A narrow wall panel closes the side of an outdoor electrical kiosk between its rear corner post and a door. It is also that door's hinge post.

- Gap to close: 190 mm wide, 1700 mm high, between a floor plate and a header, all of steel.
- The post across the doorway is 60 mm deep from the wall's face. The doorway's edge must be equally deep.
- Door leaf 880 x 1705 mm, lying over the wall. Hinge axis 35 mm from the doorway's edge and 10 mm in front of the face, with hinges at 219 and 1449 mm above the floor.
- The door's seal lands on the face, 7 to 21 mm from the doorway's edge.
- Wind suction on the shut leaf: 1.2 kN, half of it on the hinges. A gust on the open leaf loads the lower hinge with nearly 3 kN.
- Outdoors, painted. 120 a year.

The panel has to be wall and post at once, so I fold both from one 3 mm mild steel sheet instead of welding a tube behind a thin skin. Laser and press brake suit 120 a year, and every bend stays open to the tool.

The doorway edge turns in 60 mm, to the depth of the post across the doorway, and ends in a lip turned back behind the panel. That makes a stiff three-sided section. The hinge line lies only 35 mm from its corner, so the hinge pull goes into the fold and not into the middle of a flat sheet.

The other edge needs only a 25 mm rim, because it is welded to the corner post. The face stays flat and unpierced, which gives the seal an even landing. Inside bend radii are 3 mm, one thickness. The section is constant over the full 1700 mm, so the blank is a plain rectangle.

CAD program (build123d, mm):

```python
"""Rear skin. Its face is on y = 0, with y inward, and the doorway's edge is at x = 95; z = 0 is at mid-height, 850 above the floor."""

import math
from build123d import *

LENGTH = 3000
PLATE = 3
POST_H, POST_D = 1700, 60
SKIN_RIM = 25
PIER_W = 170
BAY_Y, BAY_W = 1060, 1380  # transformer doorway
ENTRY_W = 830  # doorway of the HV cell
BAY_BACK = BAY_Y + BAY_W / 2
HV_WALL = BAY_BACK + PIER_W
ENTRY_BACK = HV_WALL + ENTRY_W
SIDES = (-1, 1)


def strip(line, thick, radius=None):
    """The section of a folded strip about its middle line; the inside radius (or a list of them) is one thickness unless given."""
    radii = radius if isinstance(radius, list) else [radius or thick] * len(line)
    points = [Vector(p) for p in line]
    ways = [(b - a).normalized() for a, b in zip(points, points[1:])]
    edges, ends = [], []
    for side in SIDES:
        out = [Vector(-w.Y, w.X) * side * thick / 2 for w in ways]
        last = points[0] + out[0]
        ends.append((last, points[-1] + out[-1]))
        for k, corner in enumerate(points[1:-1]):
            back = (radii[k] + thick / 2) * math.tan(math.radians(ways[k].get_angle(ways[k + 1])) / 2)
            start, end = corner - ways[k] * back + out[k], corner + ways[k + 1] * back + out[k + 1]
            if (start - last).length > 1e-6:
                edges.append(Edge.make_line(last, start))
            edges.append(Edge.make_tangent_arc(start, ways[k], end))
            last = end
        edges.append(Edge.make_line(last, ends[-1][1]))
    return Face(Wire(edges + [Edge.make_line(a, b) for a, b in zip(*ends)]))


def fold(plane, line, thick, width, radius=None):
    """A folded strip whose section lies in the plane, half its width to each side."""
    extrude(plane * strip(line, thick, radius), amount=width / 2, both=True)


REAR_SKIN = (ENTRY_BACK, LENGTH - POST_D)
span = REAR_SKIN
hand = 1

edge, mid = hand * (span[1] - span[0] - PLATE) / 2, PLATE / 2
with BuildPart() as part:
    fold(Plane.XY, [(-edge, SKIN_RIM), (-edge, mid), (edge, mid), (edge, POST_D - mid), (edge - hand * SKIN_RIM, POST_D - mid)], PLATE, POST_H)

result = part.part
```
